A patrol robot backs onto its dock to charge. This part is one of the two contacts on its tail.

- It sits in a plastic recess, 110.6 x 16.6 mm, with corners of 3.2 mm radius and a flat floor 6 mm thick. Two 6.4 mm holes lead through the floor, 25 mm to each side of the middle. In each sits a brass spacer for an M4 screw, 6 mm across and 6 mm long; the cable arrives behind them.
- The panel's face lies up to 11 mm in front of the recess floor. In the middle the contact must stand at least 2 mm proud of it.
- The robot may arrive up to 5 degrees askew, and the dock's pads should still meet a smooth face and not an edge.
- 13.5 A for about two hours, several times a day.
- Open to rain and to people's hands; nothing may be undone from outside.
- Two per robot, 200 a year.

The face has to conduct, slide and stay clean. Brass C360 does all three and machines fast, so at 200 a year the strip is milled from bar and tumbled to take off the edges.

It measures 110 x 16 mm, which leaves 0.3 mm all round in the recess. It is 11 mm thick at the ends and 14 mm in the middle, where it stands at least 3 mm proud of the panel. The face between is an arc of about 504 mm radius. At the ends its slope is 55 / 504, or 6.3 degrees, so at 5 degrees askew the pad still touches the arc and not the end.

It is held from behind by two M4 screws, 25 mm each side of the middle, which also clamp the cable's lug to it through the brass spacers. Without them the lug would be clamped through the plastic, which creeps, and a slack joint heats at 13.5 A. Their threads are blind, 8 mm deep with the core hole to 9.4 mm. About 4 mm of brass remains in front, so nothing shows and no water comes through the strip; the gap round it needs sealant.

The part in OpenSCAD (millimetres):

```openscad
// Charging strip.

$fn = 96;

STRIP_L = 110;
STRIP_H = 16;
STRIP_T = [11, 14];
STRIP_SCREW_Y = 25;
STRIP_SCREW = 4;
PITCH = 0.7;
CORE = 3.3;
eps = 0.01;

STRIP_CORNER = 3.2;
STRIP_THREAD = 8;
STRIP_BOW = pow(STRIP_L / 2, 2) / (2 * (STRIP_T[1] - STRIP_T[0]));

module oblong(length, width, radius) {
    offset(r = radius)
        square([length - 2 * radius, width - 2 * radius], center = true);
}

// A blind thread, and its core hole two pitches further.
module tapped(d, depth) {
    translate([0, 0, -eps]) {
        cylinder(d = d, h = depth + eps);
        cylinder(d = CORE, h = depth + 2 * PITCH + eps);
    }
}

difference() {
    intersection() {
        linear_extrude(STRIP_T[1] + 1)
            oblong(STRIP_L, STRIP_H, STRIP_CORNER);
        translate([0, 0, STRIP_T[1] - STRIP_BOW])
            rotate([90, 0, 0])
                cylinder(r = STRIP_BOW, h = 2 * STRIP_H, center = true, $fn = 1440);
    }
    for (x = [-STRIP_SCREW_Y, STRIP_SCREW_Y])
        translate([x, 0, 0])
            tapped(STRIP_SCREW, STRIP_THREAD);
}
```
